- Part of a rock breaker's dipper: ties its elbow joint and two hydraulic cylinders to the dipper's box.
- Origin at the elbow axis, x toward the hammer, y toward the dipper's back.
- Elbow: a welded-in hub of 140 mm diameter.
- Dipper cylinder pin, 80 mm, at (−515, 305). Tilt cylinder pin, 80 mm, at (190, 548).
- The box's side plate lies against the inner face. Its lower edge passes about 87 mm above the elbow axis; its heel slopes from (−205, 114) to (−345, 475).
- Both cylinder pins are locked from this side by keepers with two M16 bolts, 96 mm apart on a line 54 mm from the pin's centre. They lie toward 165° at the dipper pin and −125° at the tilt pin, from x.
- Round each cylinder pin a spacer, 120 mm in diameter and 88 mm long, is welded to the inner face. Near the cylinder's eye a saddle on the box carries it.
- Each cylinder pushes with up to 370 kN and pulls with up to 217; the elbow sees about 400 kN. Half comes on this side.
- Quantity: 40 a year.

All three joints lie outside the box, so the cheek is really a bell crank with the box welded to it. One 25 mm plate holds all three centres, and its share of the dipper cylinder's force goes to the elbow without first passing through the thin box. The saddle leads the rest into the box's heel.

Half of 370 kN on an 80 × 25 mm bore is 92 MPa, even if the spacer and its saddle took none of it. The elbow's hole is 140.4 mm, a close weld fit for the hub, with about 30 mm of plate round it.

The lobe at the dipper pin is centred 80 mm behind it, because the keeper bolts sit on that side. Between the lobes the outline is hollowed to radii of 50 to 85 mm, which avoids notches in a plate that is loaded both ways. A 68 mm slot lies wholly over the side plate and adds about 1.15 m of weld.

S355, laser-cut; the pin bores and threads are made after welding.

The model, in OpenSCAD:

```openscad
// Near heel cheek.

$fn = 180;

ORIGIN = [0, 0];
DIP_END = [-515, 305];
TILT_BASE = [190, 548];
MAIN_PIN = 80;
BOSS = 140;
WELD_GAP = 0.4;
CHEEK = 25;

// Big keeper
KEEPER_BOLT = 16;
KEEPER_PITCH = 96;
KEEPER_OFFSET = 14;

// Keeper ways
DIP_END_WAY = 165;
TILT_BASE_WAY = -133 + 8;

function heading(a, b) =
    atan2(b[1] - a[1], b[0] - a[0])
    + asin((a[2] - b[2]) / norm([b[0] - a[0], b[1] - a[1]]));

function side(angle) = [sin(angle), -cos(angle)];

function wrap(angle) = angle - 360 * floor(angle / 360);

// An outline drawn anticlockwise round circles [x, y, radius]. A negative radius is a hollow.
module belt(wheels) {
    n = len(wheels);
    headings = [for (k = [0 : n - 1]) heading(wheels[k], wheels[(k + 1) % n])];
    polygon([
        for (k = [0 : n - 1])
            let (
                r = wheels[k][2],
                before = headings[(k + n - 1) % n],
                turn = sign(r) * wrap(sign(r) * (headings[k] - before)),
                steps = max(1, ceil($fn * abs(turn) / 360))
            )
            for (i = [0 : steps])
                [wheels[k][0], wheels[k][1]] + r * side(before + turn * i / steps)
    ]);
}

module slot(start, end, width) {
    hull()
        for (p = [start, end])
            translate(p) circle(d = width);
}

// The bore for a pin, and the two tapped holes for its keeper.
module pivot(at, diameter, keeper_way = undef) {
    translate(at) {
        circle(d = diameter);
        if (keeper_way != undef)
            rotate(keeper_way)
                for (s = [-1, 1])
                    translate([diameter / 2 + KEEPER_OFFSET, s * KEEPER_PITCH / 2])
                        circle(d = KEEPER_BOLT);
    }
}

linear_extrude(CHEEK)
    difference() {
        belt([
            [0, 0, 100],
            [490, 185, 28],
            [365, 380, -50],
            [TILT_BASE[0], TILT_BASE[1], 110],
            [-185, 565, -55],
            [-400, 455, 85],
            [-595, 305, 95],
            [-350, 130, -85]
        ]);
        slot([-255, 375], [205, 285], 68);
        pivot(ORIGIN, BOSS + WELD_GAP);
        pivot(TILT_BASE, MAIN_PIN, TILT_BASE_WAY);
        pivot(DIP_END, MAIN_PIN, DIP_END_WAY);
    }
```
